Under each arm tip of a 0.85 kg quadcopter sits a foot that takes landings on concrete, sometimes the whole weight on one corner, and holds the arm's underside 7 mm off the ground. Measured outward from the motor's axis, the 5 mm thick tip is about 15 mm wide at 13 mm and ends at 21.5 mm, with a 6 mm hole on the axis; motor screws (M3, with washers 7 mm across) come up from below on a 16 mm circle, the outer two at (5.7, ±5.7), and a 30 mm circle on top is kept free for the motor's base and bell. The foot must also stay on while no motor is fitted, and 6,000 are used a year.

A landing foot should give and recover, which suits TPU, and 6,000 a year suits an injection mould that parts at the face against the arm.

A 2 mm plate lies under the arm and is clamped by the two outer motor screws. Their washers bear 5 mm above the sole, in 7.5 mm recesses, so metal stays off the concrete. Below the plate the foot tapers to a smaller sole. A conical hollow, 4.8 mm deep from the arm's side, avoids a thick lump that would sink in the mould, and leaves 2.2 mm at the bottom.

Without a motor the foot holds itself. A soft cap wraps the arm's tip with 0.2 mm of room, and a 1.4 mm lip with a lead-in reaches over the top. The lip overhangs the cap's pocket by 2.4 mm, which the parting alone can't free: the mould needs a core under the lip that slides at least 2.4 mm toward the motor, once the core of the hollow is drawn, before the foot is ejected. A ramped pip 0.8 mm high snaps into the arm's 6 mm hole and stops the foot from sliding off. The cap is cut back to the 30 mm circle, clear of the motor.

CAD program (build123d, mm):

```python
"""Skid. Sole on z = 0, the motor's axis at the origin, +X outward along the arm."""

import math
from build123d import *

MOTOR_CIRCLE = 16  # motor mount 16 x 16: four M3 on this circle
MOTOR_RELIEF = 6  # for the clip of the motor's shaft
MOTOR_ROOM = 30  # diameter kept free for the motor's base and bell
ARM_T = 5
SKID_H = 7
EDGE = 0.4  # chamfer on the arm's edges
M3_MOULDED = 3.4
ARM_PAD_HALF = [(-13.6, 5.45, 20), (-6.3, 10.45, 2), (-0.3, 6.7, 6.5), (6.1, 10.3, 2.2)]  # from the motor's axis
ARM_TIP_HALF = [(10.4, 6.3, 2.5), (13.4, 7.6, 3), (18.8, 5.6, 10), (22.4, 0, 4.6)]
SKID_PLATE_T = 2
SKID_HALF = [(-4.9, 0, 4.5), (0.6, 6.9, 14), (6, 10.4, 2.2), (10, 7.8, 2), (12.5, 9.2, 3), (19.7, 6.8, 12), (24.2, 0, 5.8)]
FOOT_TOP_HALF = [(6, 4, 1), (12.5, 8.9, 3), (19.5, 6.6, 12), (23.9, 0, 5.4)]
FOOT_MID_HALF = [(6.5, 3.2, 1), (12.7, 7.3, 3), (18.6, 5.4, 10), (22.4, 0, 4.3)]
FOOT_SOLE_HALF = [(7, 2.4, 1), (12.9, 4.8, 3), (17.2, 3.4, 7), (19.9, 0, 2.6)]
SCALLOP_R, SCALLOP_SOLE_R, WASHER_ROOM = 4, 7, 7.5  # round the motor screws and their washers
KEEL_ROWS = [(-1.8, 2, 1.4, 0.2), (0.6, 2.3, 0.8, 3.2), (9.8, 2.3, 0.9, 5), (12, 2.3, 0.9, 5)]  # u, half widths at root and ridge, height
SKID_EDGE = 0.5
FOOT_HOLLOW = (15, 2.4, 4, 4.8)  # u, radii at its floor and mouth, depth
TOE_FROM, TOE_PLAY = 12, 0.2  # the cap over the arm's tip, and its room beside and above it
TOE_LIP_FROM, TOE_LIP, TOE_LIP_T, TOE_LEAD = 15.2, 2.4, 1.4, 0.6
PIP_D, PIP_H = MOTOR_RELIEF - TOE_PLAY, 0.8  # a ramp that snaps into the arm's centre hole
UP = (Align.CENTER, Align.CENTER, Align.MIN)
DOWN = (Align.CENTER, Align.CENTER, Align.MAX)


def strokes(corners):
    """Each corner as the points of its rounding (start, middle, end), or as one point if it is sharp."""
    points = [Vector(x, y) for x, y, _ in corners]
    rounded = []
    for before, at, after, (_, _, radius) in zip(points[-1:] + points, points, points[1:] + points[:1], corners):
        back, on = (before - at).normalized(), (after - at).normalized()
        half = math.radians(back.get_angle(on)) / 2
        run, rise = radius / math.tan(half), radius / math.sin(half) - radius
        rounded.append((at + back * run, at + (back + on).normalized() * rise, at + on * run) if radius else (at,))
    return rounded


def outline(corners):
    """A face from corners (x, y, radius): straight sides, and tangent arcs between them."""
    bends = strokes(corners)
    with BuildSketch() as sketch:
        with BuildLine():
            add([Edge.make_three_point_arc(*bend) for bend in bends if len(bend) == 3])
            add([Edge.make_line(bend[-1], following[0]) for bend, following in zip(bends, bends[1:] + bends[:1])])
        make_face()
    return sketch.sketch


def whole_along(half):
    """The +y half of an outline that runs toward +x, after its mirror image across y."""
    return [(x, -y, r) for x, y, r in half if y] + half[::-1]


def pair(x, y):
    return [(x, y), (-x, y)]


def four(x, y):
    return pair(x, -y) + pair(x, y)


def square(side, y=0):
    return [(px, py + y) for px, py in four(side / 2, side / 2)]


def motor_holes():
    return square(MOTOR_CIRCLE / math.sqrt(2))


def foot_hollow():
    u, floor_r, mouth_r, depth = FOOT_HOLLOW
    with BuildPart() as hollow:
        with Locations((u, 0, SKID_H)):
            Cone(floor_r, mouth_r, depth, align=DOWN)
    return hollow.part


floor, roof = SKID_H - SKID_PLATE_T, SKID_H + ARM_T + TOE_PLAY
holes = [p for p in motor_holes() if p[0] > 0]
plan = outline(whole_along(SKID_HALF))
pocket = offset(outline(whole_along([(*ARM_PAD_HALF[-1][:2], 0)] + ARM_TIP_HALF)), TOE_PLAY)
with BuildPart() as plate:
    extrude(Plane.XY.offset(floor) * plan, SKID_PLATE_T, dir=(0, 0, 1))
    chamfer(plate.faces().sort_by(Axis.Z)[0].edges(), SKID_EDGE)
with BuildPart() as pip:
    with Locations((0, 0, SKID_H)):
        Cylinder(PIP_D / 2, PIP_H, align=UP)
    with BuildSketch(Plane.XZ):
        Polygon((-PIP_D / 4, SKID_H), (PIP_D, SKID_H), (PIP_D, SKID_H + PIP_H), (PIP_D / 4, SKID_H + PIP_H), align=None)
    extrude(amount=PIP_D, both=True, mode=Mode.INTERSECT)
with BuildPart() as skid:
    for z, half in ((0, FOOT_SOLE_HALF), (floor / 2, FOOT_MID_HALF), (floor + SKID_EDGE, FOOT_TOP_HALF)):
        with BuildSketch(Plane.XY.offset(z)):
            add(outline(whole_along(half)))
    loft()
    with Locations(*holes):
        Cone(SCALLOP_SOLE_R, SCALLOP_R, floor, align=UP, mode=Mode.SUBTRACT)
    for u, root, ridge, height in KEEL_ROWS:
        with BuildSketch(Plane.YZ.offset(u)):
            Polygon((-root, floor), (-ridge, floor - height), (ridge, floor - height), (root, floor), align=None)
    loft(ruled=True)
    with Locations(*holes):
        Cylinder(WASHER_ROOM / 2, floor, align=UP, mode=Mode.SUBTRACT)
    add([plate.part, pip.part])
    add(foot_hollow(), mode=Mode.SUBTRACT)
    with BuildSketch(Plane.XY.offset(SKID_H)):  # wall round the arm's tip
        add(plan)
        add(pocket, mode=Mode.SUBTRACT)
        split(bisect_by=Plane.YZ.offset(TOE_FROM))
    extrude(amount=roof - SKID_H, dir=(0, 0, 1))
    with BuildSketch(Plane.XY.offset(roof)):  # lip over it, and its lead-in
        add(plan)
        add(Pos(-TOE_LIP, 0) * pocket, mode=Mode.SUBTRACT)
        split(bisect_by=Plane.YZ.offset(TOE_LIP_FROM))
    extrude(amount=TOE_LIP_T, dir=(0, 0, 1))
    extrude(Pos(TOE_LEAD - TOE_LIP, 0, roof) * pocket, TOE_LIP_T, dir=(-1, 0, 1), mode=Mode.SUBTRACT)
    with Locations((0, 0, SKID_H + ARM_T - EDGE)):
        Cylinder(MOTOR_ROOM / 2, ARM_T, align=UP, mode=Mode.SUBTRACT)
    with Locations(*holes):
        Hole(M3_MOULDED / 2)

result = skid.part
```
